- Part: the side wall of a humanoid robot's chest frame, one left and one right. It stops the frame from twisting.
- Datum: bottom edge, middle of the inner face; y runs back, z up.
- Base plate: 10 mm thick, its side edge against the inner face from z = 0 to 10, with M3 threads at y = -18, 0 and 18, z = 5.
- Front and back plates: 4 mm thick, their inner faces at y = ±36. Each sends M3 x 12 countersunk screws into this part at z = 23.5, 99.5 and 167.5, 3 mm outboard of the datum face.
- Battery bay 2 mm inboard; outer cover from 7 mm outboard.
- A 30 mm fan, centred at y = -16, z = 57.5, blows through the wall.
- Peak load: 460 N front to back, from 136 N m at the waist.
- 200 a year.

The wall has to take M3 threads in its edges and still fit between battery bay and cover. A 6 mm plate does both. It is milled from 6061, since the edges are mating faces and carry the threads.

It is 72 mm wide and 175.5 high, with three windows for weight and air. The two large ones are 56 x 55 mm and leave 8 mm posts at the sides. Under 460 N each post carries 230 N over 55 mm: 230 x 55 / 2 = 6,300 N mm on a section of 64 mm³, or 99 MPa against about 240 for 6061-T6.

The edge threads need more depth than an 8 mm post has. Two pairs therefore lie in the 14 mm cross bars, and the lowest pair beside a narrower window, where the posts are 14 mm wide.

The lower large window lies in front of the fan. The plate is the same front and back, so one piece serves both sides. Its foot screws are countersunk.

The model, in FreeCAD:

```python
"""Side web."""

import math
import FreeCAD as App
import Part
from FreeCAD import Vector

HIP_Z = 676
PITCH, CLEAR, COUNTERSINK = 0.5, 3.4, 6.72  # M3: ISO 273, ISO 10642
M78_LENGTH = 79
M102_D = 102
TAIL = 6

DECK_Z, DECK = HIP_Z + M102_D / 2 + 0.5, 10
WAIST_Z = DECK_Z + DECK - TAIL + M78_LENGTH  # the waist module's output
TORSO_Y = 36
TORSO_BASE = 10
SIDE_WEB_X, SIDE_WEB, SIDE_WEB_TOP = 71, 6, 986  # the webs close the torso's frame, so that it carries the waist's torque
WEB_SCREWS = [(SIDE_WEB_X + SIDE_WEB / 2, z) for z in (834, 910, 978)]
WEB_FOOT_SCREWS = (-18, 0, 18)


def window(y0, y1, z0, z1, radius):
    """A cutter through the web, with rounded corners."""
    box = Part.makeBox(SIDE_WEB + 2, y1 - y0, z1 - z0, Vector(SIDE_WEB_X - 1, y0, z0))
    return box.makeFillet(radius, [e for e in box.Edges if e.BoundBox.XLength > SIDE_WEB])


def tapped_hole(d, depth, origin, normal):
    """Thread at its major diameter, the tap drill's run-out and its point."""
    core, floor = (d - PITCH) / 2, depth + 3 * PITCH
    way = normal * -1
    thread = Part.makeCylinder(d / 2, depth, origin, way)
    run_out = Part.makeCylinder(core, floor - depth, origin + way * depth, way)
    point = Part.makeCone(core, 0, core * math.tan(math.radians(20)), origin + way * floor, way)
    return thread.multiFuse([run_out, point])


def countersunk_hole(depth, origin, normal):
    """From the top of the head."""
    way = normal * -1
    head = Part.makeCone(COUNTERSINK / 2, CLEAR / 2, (COUNTERSINK - CLEAR) / 2, origin, way)
    shank = Part.makeCylinder(CLEAR / 2, depth + 2, origin + normal, way)
    return head.fuse(shank)


def make_side_web():
    """The left one, in the robot's coordinates: the brief's datum lies at x = 71, y = 0, z = 810.5. The fan draws through its middle window."""
    web = Part.makeBox(SIDE_WEB, 2 * TORSO_Y, SIDE_WEB_TOP - WAIST_Z, Vector(SIDE_WEB_X, -TORSO_Y, WAIST_Z))
    for cutter in (window(-22, 22, 824, 840, 7), window(-28, 28, 848, 903, 8), window(-28, 28, 917, 972, 8)):
        web = web.cut(cutter)
    for side in (1, -1):
        for x, z in WEB_SCREWS:
            web = web.cut(tapped_hole(3, 9.2, Vector(x, side * TORSO_Y, z), Vector(0, side, 0)))
    for y in WEB_FOOT_SCREWS:
        origin = Vector(SIDE_WEB_X + SIDE_WEB, y, WAIST_Z + TORSO_BASE / 2)
        web = web.cut(countersunk_hole(SIDE_WEB, origin, Vector(1, 0, 0)))
    return web.removeSplitter()


result = make_side_web()
Part.show(result)
```
